Between an extruder's hot barrel and its cool feed housing sits a neck. It carries the barrel and must keep heat from the feed, where the welding rod has to stay solid. The barrel can be set to 320 °C.

Measure forward from the feed housing's front face. Four M5 screws enter that housing on a 27 mm radius, at 45 degrees to the horizontal. A ring-shaped cutter, 38 mm across, stands 3 mm out of it and can centre the neck. Its bore is 16.2 mm, and chopped rod leaves it on a 16 mm screw. The barrel, also bored 16.2 mm, has its rear face at 12 mm and an M24 x 1.5 left-hand thread up to 32.5 mm. A cover tube with a 36 mm bore starts at 32 mm and needs centring.

Melt pressure pulls the barrel forward with 2 kN. The barrel is screwed in with 80 N m until its rear face seats in the neck. The screw's drag, 20 N m at most, tightens its thread. The surroundings are dry, with free air. Make 2,000 a year.

The neck is a bolted flange, a threaded socket and a set of fins in one turned piece. C45 carries the load easily and conducts only about a third as well as aluminium, so less heat reaches the feed. It is blackened against rust.

Three grooves, 3.5 mm wide and 4 mm deep, leave three fins 39 mm across that shed heat to the air. They also cut the wall to 31 mm outside, which narrows the path for heat. The thinnest place is 3.25 mm, at the thread's relief. Tightening the barrel stretches it most, with about 80 N m / (0.15 x 24 mm) = 22 kN. With the melt's 2 kN that makes 24,000 N / 283 mm² = 85 MPa, and C45 yields at about 300.

The flange is 68 mm across and 6 mm thick. Each screw takes 500 N of the thrust. A 38 mm recess, 3 mm deep, centres the neck on the cutter. Beyond the cutter the bore starts at 17.2 mm and narrows to 16.2, so that pieces of rod meet no step.

The M24 thread engages over about 17 mm. A 35.8 mm spigot, 3 mm long, centres the cover tube.

The part in build123d (millimetres):

```python
"""Finned neck. x runs forward along the screw; the feed housing's front face lies at x = 114."""

import math
from build123d import *

NECK_X = 114
FLANGE_END_X = 120
JACKET_X = 146
FLANGE_D = 68
FIN_D, FIN_ROOT_D, FIN_W, FIN_PITCH = 39, 31, 3.5, 7
JACKET_D = 38
JACKET_WALL = 1
BOLT_R, NECK_ANGLES = 27, (45, 135, 225, 315)
BLADE_X = 112
BLADE_T = 5
SLEEVE_D = 38
BORE_D = 16.2
BARREL_X = 126
BARREL_THREAD = 24
RELIEF_W = 3
JACKET_SPIGOT_L = 3
X = Vector(1, 0, 0)
Y = Vector(0, 1, 0)
CUT = Mode.SUBTRACT
FROM_FACE = (Align.CENTER, Align.CENTER, Align.MIN)


def sin(angle):
    return math.sin(math.radians(angle))


def cos(angle):
    return math.cos(math.radians(angle))


def tan(angle):
    return math.tan(math.radians(angle))


def around(radius, angles):
    """y, z of places on a circle about the x axis."""
    return [(radius * cos(a), radius * sin(a)) for a in angles]


def facing(at, way):
    """A place whose z points along way."""
    way = Vector(way)
    return Plane(at, x_dir=Y if abs(way.X) > 0.999 else X - way * way.X, z_dir=way).location


def outline(plane, corners):
    """A face from corners (u, v) or (u, v, radius)."""
    spots = [plane.from_local_coords((c[0], c[1], 0)) for c in corners]
    ends = []
    for k, (corner, spot) in enumerate(zip(corners, spots)):
        if len(corner) < 3:
            ends.append((spot, None, spot))
            continue
        back, ahead = (spots[k - 1] - spot).normalized(), (spots[(k + 1) % len(spots)] - spot).normalized()
        half = back.get_angle(ahead) / 2
        leg, rise = corner[2] / tan(half), corner[2] / sin(half) - corner[2]
        ends.append((spot + back * leg, spot + (back + ahead).normalized() * rise, spot + ahead * leg))
    edges = []
    for k, (start, middle, end) in enumerate(ends):
        if (start - ends[k - 1][2]).length > 1e-6:
            edges.append(Edge.make_line(ends[k - 1][2], start))
        if middle is not None:
            edges.append(Edge.make_three_point_arc(start, middle, end))
    return Face(Wire(edges))


def turn(profile, y=0, z=0, mode=Mode.ADD):
    """Revolves corners (x, diameter) or (x, diameter, radius) about a line along x."""
    plane = Plane((0, y, z), x_dir=X, z_dir=-Y)
    revolve(outline(plane, [(c[0], c[1] / 2, *c[2:]) for c in profile]), Axis((0, y, z), X), mode=mode)


def land(start, end, d, rear=0, front=0):
    """Corners of a round from start to end, with a chamfer of that size at its rear and front."""
    return [(start, d - 2 * rear)] * bool(rear) + [(start + abs(rear), d), (end - abs(front), d)] + [(end, d - 2 * front)] * bool(front)


def bored(start, end, d, rear=0, front=0):
    """Corners of a bore, with a lead-in of that size at its rear and front."""
    return land(start, end, d, -rear, -front)


def turned(outside, inside):
    """Revolves what lies between two contours, both listed along x."""
    turn([*outside, *inside[::-1]])


def bosses(places, way, d, length, draft=0, mode=Mode.ADD):
    """Round bosses from each place along way; they widen by draft degrees a side."""
    with Locations(*[facing(at, way) for at in places]):
        if draft:
            Cone(d / 2, d / 2 + length * tan(draft), length, align=FROM_FACE, mode=mode)
        else:
            Cylinder(d / 2, length, align=FROM_FACE, mode=mode)


def holes(places, way, d, depth, draft=0):
    bosses(places, way, d, depth, draft, CUT)


def bolt_circle(x, angles):
    return [(x, y, z) for y, z in around(BOLT_R, angles)]


JACKET_SPIGOT_D = JACKET_D - 2 * JACKET_WALL - 0.2


def fin(front):
    """A cooling fin with the gap behind it."""
    return land(front - FIN_PITCH, front - FIN_W, FIN_ROOT_D) + [(front - FIN_W, FIN_D, 0.5), (front, FIN_D, 0.5)]


FINS_X, NECK_END_X = [JACKET_X - k * FIN_PITCH for k in (2, 1, 0)], JACKET_X + JACKET_SPIGOT_L
NECK_OUTSIDE = (land(NECK_X, FLANGE_END_X, FLANGE_D, 0.5, 0.5) + [(FLANGE_END_X, FIN_D, 1.5), (FINS_X[0] - FIN_PITCH, FIN_D, 0.5)]
                + [corner for x in FINS_X for corner in fin(x)] + land(JACKET_X, NECK_END_X, JACKET_SPIGOT_D, front=0.5))
NECK_HOLES = (bolt_circle(NECK_X, NECK_ANGLES), X, 5.5, FLANGE_END_X - NECK_X)


def neck_inside(thread_d):
    floor = BLADE_X + BLADE_T
    return (bored(NECK_X, floor, SLEEVE_D, rear=0.3) + [(floor, BORE_D + 1), (floor + 2, BORE_D), (BARREL_X, BORE_D)]
            + bored(BARREL_X, BARREL_X + RELIEF_W, BARREL_THREAD + 0.5) + [(BARREL_X + RELIEF_W, thread_d), *thread_mouth(NECK_END_X, BARREL_THREAD, thread_d)])


def thread_mouth(x, major, d):
    """Corners of the lead-in of an inside thread that opens toward +x and is bored to d."""
    mouth = major + 0.6
    return [(x - (mouth - d) / 2, d), (x, mouth)]


with BuildPart() as neck:
    turned(NECK_OUTSIDE, neck_inside(BARREL_THREAD))
    holes(*NECK_HOLES)

result = neck.part
```
